- Closes the service hatch in the nose of an outdoor robot and carries a charging-plug well and a loudspeaker.
- Datum: middle of the nose's lower edge; x sideways, v up the face, which leans back 10°.
- Nose face: 314 wide, 196 high. Hatch 268 × 144, centred at v 95.
- M4 nuts in the nose: x ±50 and ±146 at v 182; x ±146 at v 17 and 99. Foam with 1 mm washers lies between.
- Plug well behind: mouth 70 × 89 at v 91; eight 2.9 mm screws at (±24, ±51) and (±42, ±32) from its centre.
- Speaker at x 103, v 47: 38 mm opening, four M3 at ±18.
- Nothing further than 25 mm ahead of the nose, so that the safety edge below keeps its travel.
- IP54, sun, −10 to 60 °C. Removed for service.
- Yearly need: 200.

This is a flat panel with holes, so 2 mm 5052 sheet is laser cut, folded once and powder coated, with no tool to pay for. At 310 × 186 mm it overlaps the hatch by 16 to 26 mm, which gives the foam its land.

Eight 5 mm holes give the M4 screws play against the nuts in the nose. Along the bottom only two nuts press the foam, 292 mm apart. A ledge 184 mm wide is folded forward there to stiffen that edge. It reaches 21 mm from the nose, within the 25 allowed.

The plug opening is 70 × 89, like the well's mouth, with 1.5 mm corners. The cut edges, except those of the round holes, get a 0.3 mm break by brush, so that the coat holds and fitters don't cut themselves.

The model, in CadQuery:

```python
"""Front cover. x and y are the brief's x and v; z = 0 is the panel's back, which the washers hold 1 mm ahead of the nose."""

import math
import cadquery as cq

CLEAR = {3: 3.4, 4: 4.5, 5: 5.5, 6: 6.6, 8: 9}  # ISO 273 clearance holes
EDGE_BREAK = 0.3  # brushed by hand onto the cut edges of panels too large to tumble


def grid(xs, ys):
    return [(x, y) for x in xs for y in ys]


def both(*values):
    return [s * v for v in values for s in (-1, 1)]


def slope(degrees):
    return math.tan(math.radians(degrees))


SHEET = 2
FRONT_X = 157
LEAN = 10
COVER_X = FRONT_X - 2
COVER_TOP = 193
COVER_LIP = (92, 18)
COVER_SCREWS = grid(both(50, 146), [182]) + grid(both(146), (17, 99))
WINDOW, WINDOW_V = (70, 89), 91
WELL_SCREWS = grid(both(24), both(51)) + grid(both(42), both(32))
GRILLE_AT = (103, 47)
SPEAKER_SCREWS = grid(both(18), both(18))


def moved(points, by):
    return [(x + by[0], y + by[1]) for x, y in points]


def front_cover_blank():
    wide, (lip, reach), hem = COVER_X, COVER_LIP, 5
    radius, angle = SHEET, 90 - LEAN
    bottom = hem + radius * slope(angle / 2)  # where the flat face ends and the bend begins

    def bend(r, degrees):
        """A point (y, z) of the bend, at r from its axis and so many degrees round from the face."""
        turn = math.radians(degrees)
        return bottom - r * math.sin(turn), SHEET + radius - r * math.cos(turn)

    tip = (hem - reach * slope(LEAN), SHEET + reach)
    lean = math.radians(LEAN)
    tip_back = (tip[0] - SHEET * math.cos(lean), tip[1] - SHEET * math.sin(lean))
    ledge = (
        cq.Workplane("YZ")
        .moveTo(bottom, 0)
        .threePointArc(bend(radius + SHEET, angle / 2), bend(radius + SHEET, angle))
        .lineTo(*tip_back)
        .lineTo(*tip)
        .lineTo(*bend(radius, angle))
        .threePointArc(bend(radius, angle / 2), (bottom, SHEET))
        .close()
        .extrude(lip, both=True)
    )
    window = (
        cq.Workplane("XY")
        .moveTo(0, WINDOW_V)
        .rect(*WINDOW)
        .extrude(SHEET)
        .edges("|Z")
        .fillet(1.5)
    )
    return (
        cq.Workplane("XY")
        .moveTo(0, (bottom + COVER_TOP) / 2)
        .rect(2 * wide, COVER_TOP - bottom)
        .extrude(SHEET)
        .cut(window)
        .pushPoints(COVER_SCREWS)
        .circle((CLEAR[4] + 0.5) / 2)
        .cutBlind(SHEET)
        .pushPoints(moved(WELL_SCREWS, (0, WINDOW_V)) + moved(SPEAKER_SCREWS, GRILLE_AT))
        .circle(CLEAR[3] / 2)
        .cutBlind(SHEET)
        .pushPoints([GRILLE_AT])
        .circle(38 / 2)
        .cutBlind(SHEET)
        .union(ledge)
    )


blank = front_cover_blank()
shortest = 20  # shorter edges, such as the ledge's ends, are brushed too, but their break is not drawn; round holes stay square


def is_brushed(edge):
    """Long straight cut edges, without the lines where the bend runs into the flats."""
    if edge.geomType() != "LINE" or edge.Length() < shortest:
        return False
    lip, reach = COVER_LIP
    return abs(edge.Length() - 2 * lip) > 0.1 or edge.Center().z > reach


result = blank.edges().filter(is_brushed).chamfer(EDGE_BREAK)
```
